- Keeps the front end of a cold-water tank from sweating: water at 5 °C, room air at 25 °C and 60% humidity.
- Datum: the middle of the tank's flat end face, 152 wide and 205 high, seen from the front.
- The tank's other faces already wear insulation 5 mm thick, with an outline of 162 × 215 and corners of 17 mm radius. The pad must close that end and be glued to it.
- A hollow nose, 32 wide, stands out of the face, centred 16 to the right, from 17.5 below the datum to 86.5 above. A small fillet of 3 mm runs round its root.
- Above the nose, on the same line, an 80 mm filler stub leans out over the top edge.
- A steel frame stands 14 mm in front of the face. The end of a screw in it, near the pad's lower left corner, comes to 8.2 mm from the face.
- 2,000 a year.

Dew sets the thickness. The dew point is 16.7 °C. With 5 mm of closed-cell foam (about 0.036 W/mK) and still air outside (about 8 W/m²K), the surface would settle near 15.5 °C on 5 °C water. That is 1.2 °C too cold, and the pad would sweat. So it is 8 mm thick: the surface then settles near 17.8 °C, 1.1 °C above the dew point, and 6 mm are left to the steel frame. The screw's end comes within 0.2 mm, and can at worst dent the soft foam. The 5 mm on the tank's other faces falls short in the same way, and needs its own remedy.

The pad is die cut from flat sheet. Closed cells keep damp air from reaching the cold wall through the foam. The outline, 162 × 215 mm with 17 mm corners, covers the ends of the side insulation, so the glued joint closes all round but for the slot's mouth at the top.

The nose needs a slot rather than a hole, because the filler stub above it breaks through the top edge. The slot is 38 mm wide, 3 mm more than the nose on each side for its root fillet. Near the top it opens out to 86 mm to pass the stub. Being open at the top, the pad also slips on round both. The nose itself stays bare, and dew will form on it.

The part in build123d (millimetres):

```python
"""Front pad. Slotted for the tank's nose; the slot opens out round the filling stub."""

from build123d import *

GAUGE_Z = (877, 996)
NECK_X, NECK_D = 85, 80
TANK_X = (25, 177)
TANK_Z = (800, 1005)
TANK_R = 12
TANK_BLEND = 3
JACKET_T = 5
PAD_T = 8  # at 5 the pad would sweat on water of 5 C
NOSE_W = 32
NOSE_Z = (GAUGE_Z[0] + 8, GAUGE_Z[1] - 7)
JACKET_X, JACKET_Z = ((low - JACKET_T, high + JACKET_T) for low, high in (TANK_X, TANK_Z))
CUT = Mode.SUBTRACT
ACROSS = {"x": (Plane.YZ, 1), "y": (Plane.XZ, -1), "z": (Plane.XY, 1)}


def outline(points):
    """A face through points (u, v); a third value rounds that corner."""
    with BuildSketch() as sketch:
        with BuildLine():
            Polyline(*[p[:2] for p in points], close=True)
        make_face()
        for u, v, radius in (p for p in points if len(p) == 3):
            fillet(sketch.vertices().sort_by_distance((u, v, 0))[0], radius)
    return sketch.sketch


def prism(axis, section, span, mode=Mode.ADD):
    """A section, in the other two coordinates, extruded along an axis between two values."""
    plane, sign = ACROSS[axis]
    face = outline(section) if isinstance(section, list) else section
    extrude(plane.offset(sign * min(span)) * face, abs(span[1] - span[0]), plane.z_dir * sign, mode=mode)


def pads(places, size, radius, span, mode=Mode.ADD, taper=0):
    """A rounded rectangle at each place, from the first value along its axis to the second, narrowing by taper."""
    with BuildSketch(Plane.XY.offset(span[0])) as sketch:
        RectangleRounded(*size, radius) if radius else Rectangle(*size)
    pad = extrude(sketch.sketch, span[1] - span[0], taper=taper, mode=Mode.PRIVATE)
    with Locations(*places):
        add(pad, mode=mode)


ORIGIN = [Location()]


def make_rear_pad():
    """Closes an end of the jacket."""
    with BuildPart() as part:
        pads(ORIGIN, [high - low for low, high in (JACKET_X, JACKET_Z)], TANK_R + JACKET_T, (0, PAD_T))
    return part.part


middle, level, half = sum(TANK_X) / 2 - NECK_X, sum(TANK_Z) / 2, NOSE_W / 2 + TANK_BLEND
edge = [(half, NOSE_Z[0] - TANK_BLEND, 16), (half, NOSE_Z[1] - 12), (NECK_D / 2 + TANK_BLEND, JACKET_Z[1])]
with BuildPart() as part:
    add(make_rear_pad())
    prism("z", [(middle + side * u, z - level, *radius) for side in (1, -1) for u, z, *radius in edge[::side]], (0, PAD_T), CUT)

result = part.part
```
